Two inspection plugs in the clear acrylic base plate of an underwater housing need a raised, flat land round them, on which a cover can seal. Measured from the axis of the housing's 203.2 mm tube, the plugs stand at (119, ±22.5); they are 17.9 mm in diameter, seal in the base plate itself and rise 5.7 mm above it. The plate ends at x = 139 and is 124 mm wide there. The cover presses on a face ring of 22 mm bore and 2 mm cord round each plug, and its M5 screws pass through at (111, 0) and (127, ±43.5) into the plate. Outside is sea water at 0.2 MPa, and we need 12 a year.

I make the block from 6 mm cast acrylic, the same material as the plate, so that it can be cemented on and stay clear for inspection. With 6 mm of height the plugs end 0.3 mm below its top and can't hold the cover off its rings.

The holes for the plugs are 19 mm, not a sealing size. Two bores in parts cemented together never line up exactly, so only the plate's bore seals and this one just clears. Round each hole lies a groove for the face ring, 2.6 mm wide and 1.5 deep. It squeezes the 2 mm cord by a quarter and leaves 4.5 mm of acrylic underneath.

The outline runs from x = 102.5, just clear of the tube, to the plate's end at 139, and is 114 mm wide. Milling from one side does all of it.

The model, in CadQuery:

```python
"""Port block."""

import cadquery as cq


def both_sides(*points):
    """Each point and its mirror image across the x axis."""
    return [(x, side * y) for x, y in points for side in ((-1, 1) if y else (1,))]


CLEAR = {2: 2.4, 2.5: 2.9, 3: 3.4, 5: 5.5}  # clearance holes, ISO 273
LEAD_IN = 0.3
TONGUE_END = 139
TONGUE_R = 3
PORT_X, PORT_Y, PORT_D = 119, 22.5, 18
PORTS = both_sides((PORT_X, PORT_Y))
BLOCK_HOLE_D = PORT_D + 1  # the plug seals in the base plate alone
BLOCK_T = 6
BLOCK_FRONT = 102.5
BLOCK_HALF = 57
BLOCK_R = 10
FACE_RING = 22
FACE_GROOVE_W = 2.6
FACE_GROOVE_DEPTH = 1.5
COVER_SCREWS = both_sides((111, 0), (127, 43.5))


block = (
    cq.Workplane("XY", origin=(BLOCK_FRONT, 0, 0))
    .box(TONGUE_END - BLOCK_FRONT, 2 * BLOCK_HALF, BLOCK_T, centered=(False, True, False))
    .edges("|Z and <X")
    .fillet(BLOCK_R)
    .edges("|Z and >X")
    .fillet(TONGUE_R)
)

block = (
    block.copyWorkplane(cq.Workplane("XY", origin=(0, 0, BLOCK_T)))
    .pushPoints(PORTS)
    .circle(FACE_RING / 2 + FACE_GROOVE_W)
    .circle(FACE_RING / 2)
    .cutBlind(-FACE_GROOVE_DEPTH)
    .pushPoints(PORTS)
    .cskHole(BLOCK_HOLE_D, BLOCK_HOLE_D + 2 * LEAD_IN, 90)
    .pushPoints(COVER_SCREWS)
    .hole(CLEAR[5])
)

result = block
```
